Two camera modules on a drone must keep their aim to each other while their head tilts. Design the piece that locates both.

Datum: the middle of the tilt axis; x along it, y aft, z up.

- Each module is 17 wide, 14.6 high and 15 mm deep, with a flat shoulder in front and a 12 mm lens barrel 3.9 mm long. The lenses lie at z 7.3 and -9.3 and face -y, with both shoulders at y -6.6, where they are glued to this piece.
- Pivot shafts, 4 mm across, enter 4 mm deep from x ±15.8. There the head may touch only the bearings' inner rings, 5.2 mm across. The shaft at -x is hollow and brings in the cameras' leads, so its hole must open into the head.
- The pivots' housings stand still at x ±16.4.
- A 1.5 mm stop pin enters from the -x side at y -6.2, z 0.
- A rear housing meets it at y 3.5. Its four posts, 3.4 mm across at the tip, reach forward to y -6.6 at x ±11, z ±9.5, and take M1.6 screws from the front.
- Everything stays within 25 mm of the tilt axis.
- The head weighs about 45 g and sees up to 4 g. 300,000 a year.

One wall should locate both lenses, so I use a shallow tray whose front is a 1.4 mm bulkhead. The shoulders rest on its inner face, and the barrels pass through holes of about 12.5 mm. That face sets where the lenses point, but the barrels have about 0.5 mm of play and can turn, so a jig must hold both modules in place until the glue sets.

I die-cast it in A380. It keeps its shape when the cameras warm up, and takes pressed shafts. The tray is drawn along the lenses, with a slide for each pivot's land. The shaft and pin holes are reamed afterwards, because casting alone won't hold a press fit.

Side walls are 1.1 to 1.3 mm. They would be too thin for the shafts, so a rib at least 6.4 mm high stands inside each one. The rib on the -x side also takes the stop pin. Both ribs stay beyond x ±10.4, which leaves at least 1.9 mm beside the modules.

The sides end at x ±15.5. Only a small raised land reaches ±15.8, so nothing but the inner ring is touched.

The part in CadQuery (millimetres):

```python
"""Head body."""

import math
import cadquery as cq

BEARING_PRESS = 0.01
SHAFT_PRESS = 0.03
HEAD_HALF = 15.8
AXLE_D = 4
LAND_H = 0.3
RACE_R = 2.6
LEAD_IN = 0.2
STOP_PIN, STOP_R = (1.5, 6), 6.2  # ISO 2338 dowels
HEAD_Y = (-8, 3.5)
LENSES_Z = (7.3, -9.3)


def shaft_land():
    """On a link, round its shaft: it bears on the bearing's inner ring only."""
    h = LAND_H + 0.4
    return cq.Workplane("YZ", origin=(HEAD_HALF - h, 0, 0)).circle(RACE_R + 0.125).extrude(h, taper=10)


def shaft_hole(depth=6.4):
    r = (AXLE_D - SHAFT_PRESS) / 2
    return (
        cq.Workplane("XY", origin=(HEAD_HALF, 0, 0))
        .polyline([(-depth, 0), (-depth, r), (-LEAD_IN, r), (LEAD_IN, r + 2 * LEAD_IN), (LEAD_IN, 0)])
        .close()
        .revolve(360, (0, 0, 0), (1, 0, 0))
    )


def head_outline():
    """The camera head seen from the front, at its widest."""
    x = HEAD_HALF - LAND_H
    half = [(11.6, -20.4), (x, -11), (x, 12), (12.6, 20)]
    corners = half + [(-px, pz) for px, pz in reversed(half)]
    return (
        cq.Sketch()
        .polygon(corners + corners[:1])
        .vertices("<X or >X")
        .fillet(8)
        .reset()
        .vertices("<Y or >Y")
        .fillet(4)
        .reset()
    )


HEAD_SCREWS = [(11, 9.5), (-11, 9.5), (11, -9.5), (-11, -9.5)]

front, rear = HEAD_Y
body = cq.Workplane("XZ", origin=(0, rear, 0)).placeSketch(head_outline()).extrude(rear - front, taper=1.6)

ribs = (
    cq.Workplane("XZ", origin=(15.5, rear - 0.4, 0))
    .placeSketch(cq.Sketch().rect(9, 6.4).vertices().fillet(2).reset())
    .extrude(rear - 0.4 - front, taper=-3)
    .mirror("YZ", union=True)
)
cavity = (
    cq.Workplane("XZ", origin=(0, rear + 1, 0))
    .placeSketch(head_outline().wires().offset(-1.05, mode="i").reset())
    .extrude(rear + 1 - (front + 1.4), taper=2.9)
    .cut(ribs)
)
body = body.cut(cavity)

lenses = (
    cq.Workplane("XZ", origin=(0, -5, 0))
    .pushPoints([(0, z) for z in LENSES_Z])
    .circle(12.3 / 2)
    .extrude(4, taper=-3)
)
screws = cq.Workplane("XZ", origin=(0, -5, 0)).pushPoints(HEAD_SCREWS).circle(1.9 / 2).extrude(4, taper=-3)
body = body.cut(lenses).cut(screws)

body = body.union(shaft_land().mirror("YZ", union=True))
body = body.cut(shaft_hole().mirror("YZ", union=True))

stop_hole = (
    cq.Workplane("YZ", origin=(-HEAD_HALF - 0.2, -STOP_R, 0))
    .circle((STOP_PIN[0] - BEARING_PRESS) / 2)
    .extrude(0.2 + 5.5)
)
result = body.cut(stop_hole)
```
